- Job: one of the two running rails in a portable track section for a camera dolly.
- The section is 1,500 mm long between joint faces. A joint ferrule at each end has a 2 mm rim outside the rail and a round body, 29.3 mm across and 48 mm long, inside it.
- Four sleepers, 40 mm wide, carry the rail from below. Their middles are 45, 515, 985 and 1,455 mm from one joint face.
- Wheels run on it in pairs, 45° either side of vertical. They and a grooved drive wheel are set for a round section 32 mm across.
- Worst load: 2,040 N from one bogie, shared by two wheel pairs 80 mm apart, anywhere along the rail.
- Both ferrules must line up with those of any other section, although the section is welded.
- Dry, dusty places; frequent handling.
- 1,600 a year.

The wheels fix the outside at 32 mm, so the wall and the material are what I can choose. Midway between sleepers, taken as a simple span of 470 mm, the two 1,020 N loads give 1,020 × 195 = 199 N m. A tube with a 1.5 mm wall has a section modulus of 1,047 mm³, so the stress is 190 MPa. That is just under the 205 MPa of 304 stainless, which also welds well and needs no coating that wheels could wear off.

The tube is sawn to 1,496 mm, which leaves room for the two 2 mm rims. Its 29 mm bore is too small for the ferrules. Both ends are therefore bored to 29.5 mm, 50 mm deep, after the section is welded, so weld distortion doesn't reach the joints. This leaves a 1.25 mm wall there, 0.2 mm on the diameter for adhesive and 2 mm beyond the ferrule's end. The outside is polished.

The model, in OpenSCAD:

```openscad
// Rail, drawn standing along z from its sawn end at z = 0; the joint faces are at z = -2 and z = 1498.

$fn = 96;
eps = 0.01;

SECTION = 1500;
RAIL_D = 32;
RAIL_WALL = 1.5;
RAIL_SEAT = [29.5, 50];  // bored in both ends of each rail after welding, in one fixture that sets the gauge
FERRULE_RIM = 2;
RAIL_L = SECTION - 2 * FERRULE_RIM;

// Cutter for a hole going down from z = 0
module drilled(d, deep) {
    translate([0, 0, -deep])
        cylinder(d = d, h = deep + eps);
}

module ring(bore, outside, length) {
    difference() {
        cylinder(d = outside, h = length);
        translate([0, 0, -eps])
            cylinder(d = bore, h = length + 2 * eps);
    }
}

module rail() {
    difference() {
        ring(RAIL_D - 2 * RAIL_WALL, RAIL_D, RAIL_L);
        translate([0, 0, RAIL_L])
            drilled(RAIL_SEAT[0], RAIL_SEAT[1]);
        mirror([0, 0, 1])
            drilled(RAIL_SEAT[0], RAIL_SEAT[1]);
    }
}

rail();
```
